Two bars span a robot's frame from side to side. One steadies the lift's columns, the other takes the wheel springs. They should be one and the same piece, 80 a year.
- Datum: the bar's middle, x along it.
- It is welded between mild steel rails, 25 mm high, whose inner faces are 566 mm apart.
- Lift columns: one horizontal M8 screw each at x ±112, clamping through the bar, with 400 N level load per column.
- Spring struts: one vertical M8 screw each at x ±198, clamping through the bar, with 370 N upward from the spring. Each strut is also its wheel's upper stop: with half of the robot's 205 kg on that wheel, it pushes up with 690 N.
- An electronics deck is held by M5 screws from above at x ±170.
- A battery connector hangs below on M5 screws at x 12 and x 144.

M8 screws clamp through this bar in two directions, and a hollow section would give under them. I therefore use solid 25 mm square S235, sawn to 566 mm. It has the same height as the rails it is welded to.

The worst bending comes from the lift: 400 N at 171 mm from each end is 68 N·m. Where the 9 mm screw hole leaves 16 mm of the bar's height, the section modulus is 16 × 25²/6 = 1,667 mm³, so the stress is 41 MPa. The struts bend their bar less, even at the wheels' stops: 690 N at 85 mm from each end is 59 N·m.

Solid stock also takes threads directly. The deck's M5 holes are tapped 14 mm deep from above and the connector's 12 mm deep from below, with no nuts to reach for. Every bar gets the holes of both positions. A few stay unused in each place, but there is one drawing and one drilling jig.

The part in CadQuery (millimetres):

```python
"""Cross bar."""

import cadquery as cq

WIDTH = 620
SKIN = 2  # sheet of shells, panels and bands
TUBE = 25
SIDE_POST_X = WIDTH / 2 - SKIN - TUBE / 2
CROSS_BAR_L = 2 * SIDE_POST_X - TUBE
BATTERY_PLUG_X = -78
BATTERY_PLUG_SCREWS = 132
DECK_SCREW_X = 170
SWING_X = 182
SWING_T = 32
GUIDE_X = 112
PITCH = {2.5: 0.45, 3: 0.5, 4: 0.7, 5: 0.8, 6: 1, 8: 1.25, 10: 1.5}
CLEAR = {2.5: 2.9, 3: 3.4, 4: 4.5, 5: 5.5, 6: 6.6, 8: 9}


def tapped(size, depth):
    """Thread to depth, drilled three pitches further; through a wall, depth runs past it."""
    r = round(size - PITCH[size], 2) / 2
    drilled = depth + 3 * PITCH[size]
    return (
        cq.Workplane("XY")
        .polyline([(0, 0), (0, size / 2), (depth, size / 2), (depth, r), (drilled, r), (drilled + 0.6 * r, 0)])
        .close()
        .revolve(360, (0, 0), (1, 0))
    )


CLEVIS_X = SWING_X + SWING_T / 2


def make_cross_bar():
    """Solid, since the lift's and the springs' screws clamp through it. Drawn along z, with x up: the brief's x is z here."""
    bar = cq.Workplane("XY").box(TUBE, TUBE, CROSS_BAR_L)
    for plane, z in (("XZ", GUIDE_X), ("YZ", CLEVIS_X)):
        bar = bar.cut(
            cq.Workplane(plane).pushPoints([(0, -z), (0, z)]).circle(CLEAR[8] / 2).extrude(TUBE, both=True)
        )

    battery_screw = tapped(5, 12)
    deck_screw = tapped(5, 14).rotate((0, 0, 0), (0, 0, 1), 180)
    for k in (-1, 1):
        bar = bar.cut(battery_screw.translate((-TUBE / 2, 0, k * BATTERY_PLUG_SCREWS / 2 - BATTERY_PLUG_X)))
        bar = bar.cut(deck_screw.translate((TUBE / 2, 0, k * DECK_SCREW_X)))
    return bar


result = make_cross_bar()
```
